This stirrer dips into a 100 mL titration cup and screws onto a motor shaft that ends in 8 mm of M3 thread below a 4.5 mm shoulder. The shoulder is 78 mm above the cup's floor. The shaft stands off centre: near the floor the cup's wall is 11.9 mm from its axis, and an electrode's side is 16.5 mm away. The motor turns at 1,100 rpm, always in the direction that tightens the thread, with 0.01 N m and peaks of 0.02. The liquid may be acid or alkaline, and the part is wiped or swapped between methods. Plan for 200 a year.

Everything below the shoulder is wetted or splashed, so the paddle is one piece of polypropylene with no metal in the liquid. Stem and thread are turned, then two flats are milled to form the blade.

It is 66 mm long and ends 12 mm above the cup's floor, deep enough to move the whole sample. The blade is 18 mm wide at its foot, which leaves 2.9 mm to the cup's wall and 7.5 mm to the electrode. It is 3 mm thick and narrows upward over 13 mm into the 9 mm stem, so there is no upward-facing ledge that holds old sample.

The stem's thickness leaves 3 mm of wall round the M3 thread. That thread is 9 mm deep for a stud of 8, so the stem's end seats on the shoulder and runs true.

The part in FreeCAD (millimetres):

```python
"""Paddle, upright as in use; z = 0 is the blade's foot, 12 mm above the cup's floor."""

import FreeCAD as App
import Part
from FreeCAD import Vector

Z = Vector(0, 0, 1)
PITCH = {3: 0.5, 4: 0.7, 5: 0.8, 6: 1, 8: 1.25}
PADDLE_THREAD = 8
PADDLE_D = 18
PADDLE_T = 3
PADDLE_H = 3
PADDLE_FLARE = 16
PADDLE_STEM = 9
PADDLE_L = 66


def tap_drill(d):
    return round(d - PITCH[d] + 0.01, 1)


def core_depth(d, depth):
    """How deep a hole is drilled: a blind thread has room for its tap."""
    return depth + 2 * PITCH[d]


def drill(shape, d, depth, at, way):
    """Cuts a blind tapped hole; threads stand at their major diameter."""
    thread = Part.makeCylinder(d / 2, depth, at, way)
    core = Part.makeCylinder(tap_drill(d) / 2, core_depth(d, depth), at, way)
    return shape.cut(thread).cut(core)


def spin(profile):
    """Revolves a closed outline of (diameter, z) about Z."""
    points = [Vector(0, d / 2, z) for d, z in profile]
    face = Part.Face(Part.makePolygon(points + points[:1]))
    return face.revolve(Vector(0, 0, 0), Z, 360)


def block(xs, ys, zs):
    return Part.makeBox(xs[1] - xs[0], ys[1] - ys[0], zs[1] - zs[0], Vector(xs[0], ys[0], zs[0]))


PADDLE_OUTSIDE = [(PADDLE_D, 0), (PADDLE_D, PADDLE_H), (PADDLE_STEM, PADDLE_FLARE), (PADDLE_STEM, PADDLE_L)]

part = spin([(0, 0), *PADDLE_OUTSIDE, (0, PADDLE_L)])
for ys in ((PADDLE_T / 2, PADDLE_D), (-PADDLE_D, -PADDLE_T / 2)):
    part = part.cut(block((-PADDLE_D, PADDLE_D), ys, (0, PADDLE_FLARE)))
part = drill(part, 3, PADDLE_THREAD + 1, Vector(0, 0, PADDLE_L), -Z)

result = part.removeSplitter()
Part.show(result)
```
